- Housing of a two-finger air gripper: cylinder, finger slide and robot mount in one. Stations in mm from the adapter face.
- Adapter: 65 spigot, 2 high; four screws on a 76 circle, 30° off the finger line, M6 from behind or M5 from the front; 5 dowel on the same circle, square to that line.
- End cap: 65 across, station 5 to 10.5, held by a DIN 472 65 x 2.5 ring.
- Piston: sealed for a 63 bore; front edge reaches 35.6. Its recess, 27 across, must meet a stop at 28.
- Rod: 16, in an 18 x 8 bush, station 33 to 41, with a 16 x 20 x 2.6 lip seal.
- Cam wings: 8 wide, 43 span, from 41.4 forward.
- Fingers: stem 11.96; flange 23.5 x 10.96 from 44.
- Cover: 53.4 x 1.5, flush in front; two countersunk M3 x 6 screws on a 46 circle, at 135° and 315° from the finger line, counter-clockwise seen from the front.
- Two M5 air fittings; switch grooves 6.2 inside, 5 at the mouth.
- Air at 0.6 MPa.
- 1,200 a year; tooling under €5,000.

The two switch grooves run the full length, so an extrusion die can form them in the stock and stay inside the tooling limit. I saw 6061-T6 profile a little over the finished 62 mm, mill the cylinder out round its central boss, turn it, and mill the slots. Hard anodising gives the fingers a wearing surface; the bore is polished after it.

The 63 mm bore ends at station 36.5. From that wall a 25 mm boss reaches back to 28, where it stops the piston and houses bush and seal. The wall under the switch grooves is 4 mm: 0.6 × 31.5 / 4 = 4.7 MPa.

The retaining ring carries 2.0 kN from the cap. Its groove starts at 2.5, and the edge behind it shears with about 4 MPa.

The finger slot is 12 mm wide over a T of 24 x 11, which leaves 0.04 mm of play beside the stem and in the flange's height. Four pockets, 10 wide and 14 deep, take the M5 heads and open outward. At 86 mm diameter there are 5 mm outside the screw circle.

The part in build123d (millimetres):

```python
"""Body."""

import math
from build123d import *

BREAK = 0.3  # broken edges
DEBURR = 0.2  # mouths of the M5 and M6 threads
LEAD = 0.5  # lead-in chamfers
SEAL_LEAD = 1.2  # length of the lead-in that a seal passes, LEAD deep
BODY_D = 86
BODY_L = 62
BEVEL_W = 6.5
BEVEL_H = 3
MOUNT_PCD = 76
MOUNT_ANGLES = (30, 150, 210, 330)
MOUNT_HOLE_D = 5.1  # passes an M5 bolt from the front
MOUNT_THREAD = 6  # M6 from the rear
MOUNT_THREAD_L = 12
POCKET_W = 10  # for an ISO 4762 M5 head
POCKET_DEPTH = 14
DOWEL_D = 5  # H9 for an ISO 2338 pin
DOWEL_DEPTH = 5
DOWEL_CORE = 4.8
DOWEL_DRILL_L = 6
DOWEL_ANGLE = 270
SWITCH_ANGLES = (235, 305)
SWITCH_FLOOR_R = 35.5
SWITCH_W = 6.2
SWITCH_H = 4
SWITCH_MOUTH = 5
SWITCH_CORNER = 0.4
PORT_THREAD = 5  # M5 x 0.8 air ports
PORT_THREAD_L = 6
PORT_CORE = 4.2  # tap drill
PORT_DEPTH = 7.5  # below the spot face
SPOT_D = 10  # seats the gasket of an M5 fitting, up to 8 across flats
SPOT_DEPTH = 1
AIRWAY_D = 2
AIRWAY_SHIFT = 1  # off the port's axis, beyond the track of the piston seal
OPEN_PORT = (110, 12, 0)  # angle, station, shift of its airway
CLOSE_PORT = (70, 34, AIRWAY_SHIFT)
SLOT_W = 12
SLOT_FLOOR_Z = 43
TEE_W = 24
TEE_H = 11
TEE_Z = 44
CAM_POCKET_L = 50
CAM_POCKET_W = 10
CAM_POCKET_Z = 41
HUB_ROOM_D = 18.6  # passes the rod bush
RECESS_D = 54
BORE = 63  # H7, polished to Ra 0.2 after anodising
BORE_END_Z = 36.5
MOUTH_D = 65  # H9, locates the gripper on its adapter
RING_Z = 2.5  # a narrower edge than DIN 472's 4.5: the ring carries 2 kN, which shears it with 4 MPa
RING_GROOVE_D = 68  # DIN 472 65 x 2.5
RING_GROOVE_W = 2.65
BUSH_OD = 18  # wrapped bush, in an H7 seat
BUSH_L = 8
BUSH_LEAD = 0.6
BUSH_Z = CAM_POCKET_Z - BUSH_L
BUSH_SHOULDER = 1
ROD_ROOM_D = 16.3  # the rod touches only bush and seal
ROD_GROOVE_D = 20  # JIS B 2406 gland P16
ROD_GROOVE_W = 3.2
ROD_GROOVE_Z = BUSH_Z - BUSH_SHOULDER - ROD_GROOVE_W
BOSS_D = 25
BOSS_Z = 28
RING_T = 2.5
CAP_Z = RING_Z + RING_T
CAP_T = 5.5
CAP_FLOAT = 0.2  # between the ring and the shoulder, so that the ring always seats
SHOULDER_Z = CAP_Z + CAP_T + CAP_FLOAT
COVER_T = 1.5
COVER_Z = BODY_L - COVER_T
SCREW_PCD = 46
SCREW_ANGLES = (135, 315)
SCREW_THREAD = 3  # ISO 7046 M3 x 6, with thread locker
SCREW_CORE = 2.5
SCREW_THREAD_L = 5.5
SCREW_DRILL_L = 7.5
DRILL_POINT = 140
UP = (Align.CENTER, Align.CENTER, Align.MIN)
DOWN = (Align.CENTER, Align.CENTER, Align.MAX)
OUTWARD = (Align.MIN, Align.CENTER)


def around(radius, angles, z=0):
    """Places on a circle, each with its x pointing outward."""
    return [Rot(0, 0, angle) * Pos(radius, 0, z) for angle in angles]


def port_plane(angle, station):
    """The spot face of a port: z points out of the body, x along it."""
    out = Vector(1, 0, 0).rotate(Axis.Z, angle)
    return Plane(origin=out * (BODY_D / 2 - SPOT_DEPTH) + Vector(0, 0, station), x_dir=(0, 0, 1), z_dir=out)


def blind_hole(d, length, core, drill_l, point=DRILL_POINT):
    """A drilled hole from z = 0 downward, tapped or reamed to d over length."""
    tip = core / 2 / math.tan(math.radians(point / 2))
    with BuildPart(mode=Mode.PRIVATE) as hole:
        with BuildSketch(Plane.XZ):
            Polygon((0, 0), (0, -drill_l - tip), (core / 2, -drill_l), (core / 2, -length), (d / 2, -length), (d / 2, 0), align=None)
        revolve(axis=Axis.Z)
    return hole.part


def switch_grooves():
    """Section of the two grooves for magnetic switches."""
    with BuildSketch(mode=Mode.PRIVATE) as grooves:
        with Locations(*around(SWITCH_FLOOR_R, SWITCH_ANGLES)):
            Rectangle(SWITCH_H, SWITCH_W, align=OUTWARD)
            Rectangle(BODY_D / 4, SWITCH_MOUTH, align=OUTWARD)
        corners = grooves.vertices().filter_by(lambda v: math.hypot(v.X, v.Y) < SWITCH_FLOOR_R + SWITCH_H / 2)
        fillet(corners, SWITCH_CORNER)
    return grooves.sketch


r, mouth, bore, rod, seat = BODY_D / 2, MOUTH_D / 2, BORE / 2, ROD_ROOM_D / 2, BUSH_OD / 2
grooves = switch_grooves()
port = blind_hole(PORT_THREAD, PORT_THREAD_L, PORT_CORE, PORT_DEPTH, point=180)
screw_hole = blind_hole(SCREW_THREAD, SCREW_THREAD_L, SCREW_CORE, SCREW_DRILL_L)
dowel_hole = blind_hole(DOWEL_D, DOWEL_DEPTH, DOWEL_CORE, DOWEL_DRILL_L)
with BuildPart() as body:
    with BuildSketch(Plane.XZ):
        Polygon(
            (mouth + LEAD, 0), (r - LEAD, 0), (r, LEAD), (r, BODY_L - BEVEL_H), (r - BEVEL_W, BODY_L),  # outside
            (RECESS_D / 2 + BREAK, BODY_L), (RECESS_D / 2, BODY_L - BREAK), (RECESS_D / 2, COVER_Z),  # cover recess
            (HUB_ROOM_D / 2 + LEAD, COVER_Z), (HUB_ROOM_D / 2, COVER_Z - LEAD), (HUB_ROOM_D / 2, CAM_POCKET_Z),  # room for the cam's hub
            (seat, CAM_POCKET_Z - BUSH_LEAD), (seat, BUSH_Z), (rod, BUSH_Z),  # seat of the bush
            (rod, BOSS_Z + BREAK), (rod + BREAK, BOSS_Z), (BOSS_D / 2, BOSS_Z), (BOSS_D / 2, BORE_END_Z), (bore, BORE_END_Z),  # boss and dividing wall
            (bore, SHOULDER_Z + SEAL_LEAD), (bore + LEAD, SHOULDER_Z), (mouth, SHOULDER_Z),  # bore and the cap's shoulder
            (mouth, RING_Z + RING_GROOVE_W + LEAD), (mouth + LEAD, RING_Z + RING_GROOVE_W),  # lead-in for the cap's O-ring
            (RING_GROOVE_D / 2, RING_Z + RING_GROOVE_W), (RING_GROOVE_D / 2, RING_Z), (mouth, RING_Z), (mouth, LEAD), align=None)
        with Locations((0, ROD_GROOVE_Z)):
            Rectangle(ROD_GROOVE_D / 2, ROD_GROOVE_W, align=Align.MIN, mode=Mode.SUBTRACT)
    revolve(axis=Axis.Z)
    extrude(grooves, amount=BODY_L, mode=Mode.SUBTRACT)

    # T-slot for both fingers, and the pocket that the cam's wings sink into
    with BuildSketch(Plane.YZ) as slot:
        with Locations((0, SLOT_FLOOR_Z)):
            Rectangle(SLOT_W, BODY_L, align=(Align.CENTER, Align.MIN))
        with Locations((0, TEE_Z)):
            Rectangle(TEE_W, TEE_H, align=(Align.CENTER, Align.MIN))
        chamfer(slot.vertices().group_by(Axis.Y)[-2].sort_by(Axis.X)[1:3], LEAD)  # the lips clear the root of the stem
    extrude(amount=BODY_D, both=True, mode=Mode.SUBTRACT)
    with BuildSketch(Plane.XY.offset(CAM_POCKET_Z)):
        SlotOverall(CAM_POCKET_L, CAM_POCKET_W)
    extrude(amount=SLOT_FLOOR_Z - CAM_POCKET_Z, mode=Mode.SUBTRACT)

    # Mounting holes with their pockets, dowel hole, cover screws
    with BuildSketch(Plane.XY.offset(BODY_L)):
        with Locations(*around(MOUNT_PCD / 2 + POCKET_W / 2, MOUNT_ANGLES)):
            SlotCenterToCenter(POCKET_W, POCKET_W)
    extrude(amount=-POCKET_DEPTH, mode=Mode.SUBTRACT)
    with Locations(*around(MOUNT_PCD / 2, MOUNT_ANGLES)):
        Cylinder(MOUNT_HOLE_D / 2, BODY_L, align=UP, mode=Mode.SUBTRACT)
        Cylinder(MOUNT_THREAD / 2, MOUNT_THREAD_L, align=UP, mode=Mode.SUBTRACT)
        Cone(MOUNT_THREAD / 2 + DEBURR, MOUNT_THREAD / 2, DEBURR, align=UP, mode=Mode.SUBTRACT)
    with Locations(*around(MOUNT_PCD / 2, [DOWEL_ANGLE])):
        add(dowel_hole, rotation=(180, 0, 0), mode=Mode.SUBTRACT)
        Cone(DOWEL_D / 2 + BREAK, DOWEL_D / 2, BREAK, align=UP, mode=Mode.SUBTRACT)
    with Locations(*around(SCREW_PCD / 2, SCREW_ANGLES, COVER_Z)):
        add(screw_hole, mode=Mode.SUBTRACT)
        Cone(SCREW_THREAD / 2, SCREW_THREAD / 2 + LEAD, LEAD, align=DOWN, mode=Mode.SUBTRACT)

    # Air ports
    for angle, station, shift in (OPEN_PORT, CLOSE_PORT):
        with Locations(port_plane(angle, station)):
            Cylinder(SPOT_D / 2, 2 * SPOT_DEPTH, align=UP, mode=Mode.SUBTRACT)
            add(port, mode=Mode.SUBTRACT)
            Cone(PORT_THREAD / 2, PORT_THREAD / 2 + DEBURR, DEBURR, align=DOWN, mode=Mode.SUBTRACT)
            with Locations((shift, 0)):
                Cylinder(AIRWAY_D / 2, r - bore, align=DOWN, mode=Mode.SUBTRACT)

result = body.part
```
